- Blade of a two-bladed folding propeller that turns anticlockwise seen from above, on a crop-spraying drone.
- Datum: the blade's pivot axis at the root's mid-thickness; x toward the tip. The shaft is at x -33.
- It must hold on to a given metal root inside it: 5 mm thick, 20 mm wide at x 20 and 15 mm at its end, x 62, with 7 mm holes at x 30, 41 and 52. From x 40 its faces taper by 4° each.
- Hub plates, 6 mm apart, reach 13 mm round the pivot.
- Neighbouring shafts stand 884 mm apart.
- Per blade: 77 N of lift at 4,600 rpm, and 3.7 kN of outward pull at 5,100 rpm.
- Spray, sun and grit.
- 1,200 a year; no carbon fibre work.

With carbon ruled out, I mould glass-filled nylon round the metal root. The nylon fills the root's three holes, and these keys carry the pull: 3,700 / (6 × 38.5 mm²) = 16 MPa in shear.

The blade begins at x 23 as an oval cuff 9 mm thick. That is thicker than the hub's gap, so it must start clear of the plates. Over the next centimetres the cuff becomes an aerofoil, and it still covers the root's thinning end.

The tip lies 368 mm from the shaft, leaving 148 mm between neighbouring propellers. The chord is widest, 67 mm, at 128 mm from the shaft. The pitch angle falls from 17° there to 9° at the tip, since the tip moves faster. Thickness falls to 1.8 mm, which keeps mass off the outer end, where it pulls hardest.

Both edges are 1 mm thick and lie on the mould's parting, which follows the twisted chord, so nothing is undercut.

CAD program (build123d, mm):

```python
"""Blade CCW."""

import math
from build123d import *

CUT = Mode.SUBTRACT
SIDES = (1, -1)


def sin(degrees):
    return math.sin(math.radians(degrees))


def cos(degrees):
    return math.cos(math.radians(degrees))


def tan(degrees):
    return math.tan(math.radians(degrees))


def outline(points, plane=Plane.XY):
    """A face through (x, y) corners; (x, y, r) rounds that corner."""
    with BuildSketch(plane) as sketch:
        with BuildLine():
            Polyline(*(p[:2] for p in points), close=True)
        make_face()
        for x, y, radius in (p for p in points if len(p) == 3):
            fillet(sketch.vertices().sort_by_distance((x, y, 0))[0], radius)
    return sketch.sketch


PIVOT_R = 33  # a blade's pivot from the shaft
ROOT_W, ROOT_T, ROOT_FLAT = 26, 5, 14  # the metal root's eye, and how far its sides run straight from the pivot
BUSH_D = 9
ROOT_EYE = BUSH_D + 0.03
TANG_W, TANG_END, TANG_KEYS, TANG_KEY_D = (20, 15), 62, (30, 41, 52), 7  # inside the blade, whose nylon fills the key holes
TAPER_X, TAPER = 40, 4  # the tang thins toward its tip, so that the bending passes into the nylon by degrees
BLADE_ROWS = [(56, 13.5, -15, 9, 0, 0), (68, 15.3, -24.5, 8.5, 0.5, 0), (80, 16.5, -33, 7.6, 2, -0.3), (102, 18, -42, 6.2, 9, -2.5), (128, 19, -45, 5.2, 17, -2.8),
              (160, 19.5, -42.5, 4.6, 17, -1), (195, 19.5, -37.5, 4.2, 15, 0.5), (230, 19.5, -32.5, 3.8, 13, 1.5), (265, 19.5, -27, 3.4, 11.5, 2), (300, 19, -21.5, 3, 10.5, 2.5),
              (330, 17, -17, 2.6, 9.5, 3), (350, 14, -13.5, 2.3, 9, 3.2), (362, 9, -11.5, 2, 9, 3.2), (368, 2, -9.5, 1.8, 9, 3)]
CUFF_X, CUFF_FADE, CAMBER_FADE = BLADE_ROWS[0][0] - PIVOT_R, (56, 72), (80, 140)  # radii between which the oval cuff becomes an aerofoil, and that takes its camber
BLADE_LAND = 1  # the edges' thickness at the mould's parting
AEROFOIL = [(0.03, 0.42, 0.46), (0.12, 0.78, 0.84), (0.3, 1, 1), (0.5, 0.91, 1), (0.75, 0.56, 0.93), (0.9, 0.24, 0.66)]


def chord_height(row, y):
    """Height of a row's chord line, which is also the mould's parting."""
    _, lead, trail, _, pitch, middle = row
    return middle + (y - (lead + trail) / 2) * tan(pitch)


def blade_section(row, hand):
    radius, lead, trail, thick, pitch, _ = row
    foil, camber = (min(max((radius - start) / (end - start), 0), 1) for start, end in (CUFF_FADE, CAMBER_FADE))
    belly = 0.5 - 0.42 * camber  # share of the thickness under the chord
    shape = [(0, 0), *((s, foil * slim + (1 - foil) * full) for s, slim, full in AEROFOIL), (1, 0)]

    def skin(side, share):
        points = [(lead + (trail - lead) * s, BLADE_LAND / 2 + h * share * (thick - BLADE_LAND)) for s, h in shape]
        return [Vector(radius - PIVOT_R, hand * y, chord_height(row, y) + side * z) for y, z in points]

    upper, lower = skin(1, 1 - belly), skin(-1, belly)
    steps = [math.sqrt(s) for s, _ in shape]
    return Wire([Edge.make_spline(upper, parameters=steps), Edge.make_line(upper[-1], lower[-1]), Edge.make_spline(lower, parameters=steps), Edge.make_line(lower[0], upper[0])])


def blade_skin(hand):
    return Solid.make_loft([blade_section(row, hand) for row in BLADE_ROWS])


def make_blade_root():
    """The eye that turns on the bush, and the tang over which the blade is moulded."""
    half = [(0, ROOT_W / 2), (ROOT_FLAT, ROOT_W / 2, 3), (CUFF_X - 3, TANG_W[0] / 2, 8), (TANG_END, TANG_W[1] / 2, 5)]
    with BuildPart() as root:
        with BuildSketch():
            Circle(ROOT_W / 2)
            add(outline([*((p[0], -p[1], *p[2:]) for p in half), *reversed(half)]))
            Circle(ROOT_EYE / 2, mode=CUT)
            with Locations(*((x, 0) for x in TANG_KEYS)):
                Circle(TANG_KEY_D / 2, mode=CUT)
        extrude(amount=ROOT_T / 2, both=True)
        for side in SIDES:
            split(bisect_by=Plane((TAPER_X, 0, side * ROOT_T / 2), z_dir=(sin(TAPER), 0, side * cos(TAPER))), keep=Keep.BOTTOM)
    return root.part


hand = 1

root = make_blade_root()
with BuildPart() as part:
    add(blade_skin(hand))
    add(root, mode=CUT)

result = part.part
```
